A carrier vehicle rolls on four swivel castors, two under each of these beams. Heights are from the floor; other positions are from the beam's middle.

- Castor plates, 90 x 64 mm, bolt on from below at ±140 mm across. Each has four M6 bolts at 72 x 45 mm; there is no access to hold a nut above.
- Castor plate face at 100 mm. The wheels, 75 mm high, sweep a 70 mm radius.
- The beam stands on a base plate at 25 mm, between frame columns 435 mm apart, and is welded to both.
- On one of the two beams, bosses of 12 mm diameter are welded on top at ±197 mm, 19 mm off the centre line. An M5 screw holds each for welding. They carry a plate whose underside is at 118 mm.
- Worst load: 950 N up at one castor, the other lifted.
- 240 a year, for dry indoor use.

With 950 N at one castor, 77.5 mm from the near end, the beam bends with about 61 N m. A flat 4 mm strip would yield. Folding both long edges down into 24 mm lips makes a channel 86 mm wide with a modulus near 1,180 mm³, and the stress falls to 51 MPa. The lips end at 80 mm above the floor, 5 mm over the turning wheels.

The ends fold down as legs, 79 mm high overall, so one S235 blank gives the seat and its supports. Lips and legs stop short of the corners, which keeps the folds apart.

Eight 8 mm holes take M6 weld nuts on top, so the castor bolts go in from below with one tool. Two 5.5 mm holes locate the bosses. A 170 x 50 mm window opens the middle. The blank is laser cut, and its edges are broken by 0.3 mm.

The part in FreeCAD (millimetres):

```python
"""Castor beam. A raised seat for two castors: two lips stiffen it, and two legs stand on the base plate.

z = 0 is the seat's upper face, 104 above the floor.
"""

import math
import FreeCAD as App
import Part
from FreeCAD import Vector

CLEAR = 22  # ground clearance
EDGE_BREAK, OPEN_RIM = 0.3, 200  # large sheets have their edges broken: the outline, and each opening with a rim longer than this
HATCH_SCREW_X = 227.5
PLATE = 3
TUBE = 20
BASE_Z = CLEAR + PLATE  # top of the base plate
FRAME_IN = HATCH_SCREW_X - TUBE / 2
CASTOR_X = 140
CASTOR_Y = 300
CASTOR_H = 100
CASTOR_HOLES = (72, 45)
BEAM_T, BEAM_W, BEAM_LIP, BEAM_WINDOW = 4, 86, 24, (170, 50)
BEAM_Z = CASTOR_H + BEAM_T
PANEL_POST_X = 197
PANEL_BOSS_Y = -319
FREE = {3: 3.4, 4: 4.5, 5: 5.5, 6: 6.6, 8: 9}  # clearance holes
WELD_NUT = (8, 11, 5)  # DIN 929 M6: hole, flats, height


def channel(t, width, height):
    """Section, in the XZ plane, of a U that hangs from its web, by its outside sizes; height is negative.

    The sheet of thickness t is bent with an inner radius of t.
    """
    x, z = width / 2 - 2 * t, -2 * t  # centres of the bends
    edges = []
    for r, side in ((2 * t, 1), (t, -1)):  # along the outer skin, then back along the inner one
        k = r * math.sqrt(0.5)
        a = Vector(-side * (x + r), 0, height)
        b = Vector(-side * (x + r), 0, z)
        c = Vector(-side * x, 0, z + r)
        d = Vector(side * x, 0, z + r)
        e = Vector(side * (x + r), 0, z)
        f = Vector(side * (x + r), 0, height)
        edges += [
            Part.makeLine(a, b),
            Part.Arc(b, Vector(-side * (x + k), 0, z + k), c).toShape(),
            Part.makeLine(c, d),
            Part.Arc(d, Vector(side * (x + k), 0, z + k), e).toShape(),
            Part.makeLine(e, f),
            Part.makeLine(f, Vector(side * (x + 3 * t - r), 0, height)),
        ]
    return Part.Face(Part.Wire(edges))


def cut_edges(sheet, t):
    """Where the cuts through a sheet of thickness t meet its two skins; holes that a screw or a fitting covers are left out."""
    skins = [face for face in sheet.Faces if 2 * face.Area > t * sum(edge.Length for edge in face.Edges)]
    rims = [wire for skin in skins for wire in skin.Wires if wire.isSame(skin.OuterWire) or wire.Length > OPEN_RIM]
    edges = [edge for rim in rims for edge in rim.Edges]
    return [edge for edge in edges if sum(edge.isSame(other) for other in edges) == 1]  # two skin faces share the start of a bend


def grid(width, length, x=0, y=0):
    return [(x + i * width / 2, y + j * length / 2) for j in (-1, 1) for i in (-1, 1)]


def pair(apart, x=0, y=0):
    return [(x - apart / 2, y), (x + apart / 2, y)]


PANEL_BOSSES = pair(2 * PANEL_POST_X, y=PANEL_BOSS_Y)
as_cut = False

half_x = FRAME_IN - 3 * BEAM_T
lips = channel(BEAM_T, BEAM_W, -BEAM_LIP).rotated(Vector(0, 0, 0), Vector(0, 0, 1), 90)
lips = lips.translated(Vector(-half_x, 0, 0)).extrude(Vector(2 * half_x, 0, 0))

half_y = BEAM_W / 2 - 3 * BEAM_T
legs = channel(BEAM_T, 2 * FRAME_IN, BASE_Z - BEAM_Z)
legs = legs.translated(Vector(0, -half_y, 0)).extrude(Vector(0, 2 * half_y, 0))

beam = lips.fuse(legs).removeSplitter()

window = Part.makeBox(*BEAM_WINDOW, BEAM_T, Vector(-BEAM_WINDOW[0] / 2, -BEAM_WINDOW[1] / 2, -BEAM_T))
window = window.makeFillet(15, [e for e in window.Edges if e.BoundBox.ZLength > BEAM_T / 2])

cuts = [window]
for x, y in grid(*CASTOR_HOLES, CASTOR_X) + grid(*CASTOR_HOLES, -CASTOR_X):
    cuts.append(Part.makeCylinder(WELD_NUT[0] / 2, BEAM_T, Vector(x, y, -BEAM_T)))
for x, y in PANEL_BOSSES:  # a screw holds each boss here for welding
    cuts.append(Part.makeCylinder(FREE[5] / 2, BEAM_T, Vector(x, y + CASTOR_Y, -BEAM_T)))
beam = beam.cut(cuts)

if not as_cut:
    beam = beam.makeChamfer(EDGE_BREAK, cut_edges(beam, BEAM_T))

result = beam
Part.show(result)
```
